- Shuts the battery bay under a toy drone and carries the pack. It comes off for every charge, but only with a tool, and its screw mustn't get lost.
- Datum: the craft's axis; heights from the ground; front is -y.
- Opening: 20.9 mm wide, from y = -20.7 to 23.3, lower edge at 19.3.
- Front sill: 2.7 deep, from 19.3 to 20.3, with free space above it.
- Rear: a round notch of 3.25 radius about (0, 23.3), up to 20.3. Over it, a recess 4.5 wide and 0.7 high, then an M2 nut from 21.8 to 23.4.
- Pack: 20 x 37, centred at y = 1.2, resting at 20.3.
- A fall puts 20 N on the door through the pack.
- Keep 10 of ground clearance.
- 100,000 a year.

Only two places can hold this door, 45 mm apart: the sill and the nut. So it works as a beam. The pack's 20 N gives about 132 N mm. A plain 1 mm plate would see 132 x 6 / 20.6 = 38 MPa, too much for PP. Four ribs, 0.8 mm thick and 2.2 deep, bring that to 17 MPa, with about 1 mm of bow. They point down, where there is room, and leave the pack a flat floor. A cross rib leads the outer ones' load to the screw.

At the front a tongue, 12 mm wide, laps the sill by 2.5. The edge below it is bevelled at 25 degrees, so the door hooks in at a slant and swings shut.

A round lug at the rear has a 2.2 mm hole for an M2 x 5 screw. A clip on the screw, inside the door, keeps the two together. The door is moulded in PP, with 0.15 mm of play to the opening.

The model, in CadQuery:

```python
"""Battery door."""

import math
import cadquery as cq

WALL = 0.8  # PP mouldings
DRAFT = 1.0
BAY_W = 22.6
BAY_L = 48.4
BELLY_Z = 19.3
DOOR_T, DOOR_PLAY, DOOR_SWING, SILL, TONGUE_W, TONGUE_LAP = 1.0, 0.15, 25, 2.7, 12.0, 2.5
DOOR_RIBS, DOOR_RIB_H, DOOR_RIB_RUN = (2.7, 7.2), 2.2, 4.0  # 20 N on the cell bow the door by 1 mm, at 17 MPa
BATTERY_Z = BELLY_Z + DOOR_T
SILL_Y = WALL + SILL - BAY_L / 2
DOOR_SCREW, DOOR_BOSS_D, DOOR_SEAT_D, DOOR_SEAT_H = (0, 23.3), 6.2, 4.8, 0.6
DOOR_CLEAR_D = 2.2
DOOR_SCREW_Z = BELLY_Z - DOOR_SEAT_H


def slope(length, angle=DRAFT):
    return length * math.tan(math.radians(angle))


def door_rib(start, end):
    """A rib under the door, between two points in plan, that runs out in a ramp at each end."""
    length = math.dist(start, end)
    section = lambda x, h: cq.Wire.makePolygon(
        [(x, -WALL / 2, 0.1), (x, WALL / 2, 0.1), (x, WALL / 2 - slope(h), -h), (x, slope(h) - WALL / 2, -h)], close=True)
    ramp = min(DOOR_RIB_RUN, length / 5)
    rib = cq.Solid.makeLoft([section(0, 0.3), section(ramp, DOOR_RIB_H), section(length - ramp, DOOR_RIB_H), section(length, 0.3)], True)
    angle = math.degrees(math.atan2(end[1] - start[1], end[0] - start[0]))
    return cq.Workplane(obj=rib.rotate(cq.Vector(0, 0, 0), cq.Vector(0, 0, 1), angle).translate(cq.Vector(*start, BELLY_Z)))


front, rear, under = SILL_Y + DOOR_PLAY, BAY_L / 2 - WALL - 0.06 - DOOR_PLAY, BATTERY_Z + DOOR_PLAY
width = BAY_W - 2 * WALL - 0.12 - 2 * DOOR_PLAY
door = (
    cq.Workplane("XY", origin=(0, (front + rear) / 2, BELLY_Z))
    .rect(width, rear - front)
    .extrude(DOOR_T)
    .edges("|Z")
    .fillet(0.5)
)
boss = cq.Workplane("XY", origin=(*DOOR_SCREW, BELLY_Z)).circle(DOOR_BOSS_D / 2).extrude(DOOR_T)
door = door.union(boss)

# The front edge is bevelled, so that the door swings about its tongue
bevel = (
    cq.Workplane("YZ")
    .polyline([(front, BELLY_Z), (front + slope(DOOR_T - 0.2, DOOR_SWING), BELLY_Z), (front, BATTERY_Z - 0.2)])
    .close()
    .extrude(width / 2, both=True)
)
tip, root = SILL_Y - TONGUE_LAP, front + DOOR_T + 0.2
tongue = (
    cq.Workplane("YZ")
    .polyline([(root, BATTERY_Z), (front, BATTERY_Z), (front, under), (tip + 0.2, under), (tip, under + 0.2), (tip, under + DOOR_T),
               (root - 0.05, under + DOOR_T)])
    .close()
    .extrude(TONGUE_W / 2, both=True)
)
door = door.cut(bevel).union(tongue)

# Four ribs along the door; a cross rib takes the outer ones' load to the screw
for x in DOOR_RIBS:
    door = door.union(door_rib((x, front + 0.6), (x, rear + (1 if x < DOOR_BOSS_D / 2 else -0.2))))
door = door.union(door_rib((1 - width / 2, rear - DOOR_RIB_RUN), (width / 2 - 1, rear - DOOR_RIB_RUN)))
seat = cq.Solid.makeCone(DOOR_SEAT_D / 2, DOOR_SEAT_D / 2 + 0.2, DOOR_SEAT_H, pnt=cq.Vector(*DOOR_SCREW, DOOR_SCREW_Z))
door = door.union(cq.Workplane(obj=seat))

# The door is symmetric: the half with the ribs is mirrored
half = cq.Workplane("XY").box(BAY_W, 2 * BAY_L, 2 * BAY_L, centered=(False, True, True))
door = door.intersect(half).mirror("YZ", union=True)

screw_hole = (
    cq.Workplane("XY", origin=(*DOOR_SCREW, DOOR_SCREW_Z))
    .circle(DOOR_CLEAR_D / 2)
    .extrude(DOOR_SEAT_H + DOOR_T)
)
door = door.cut(screw_hole)

result = door
```
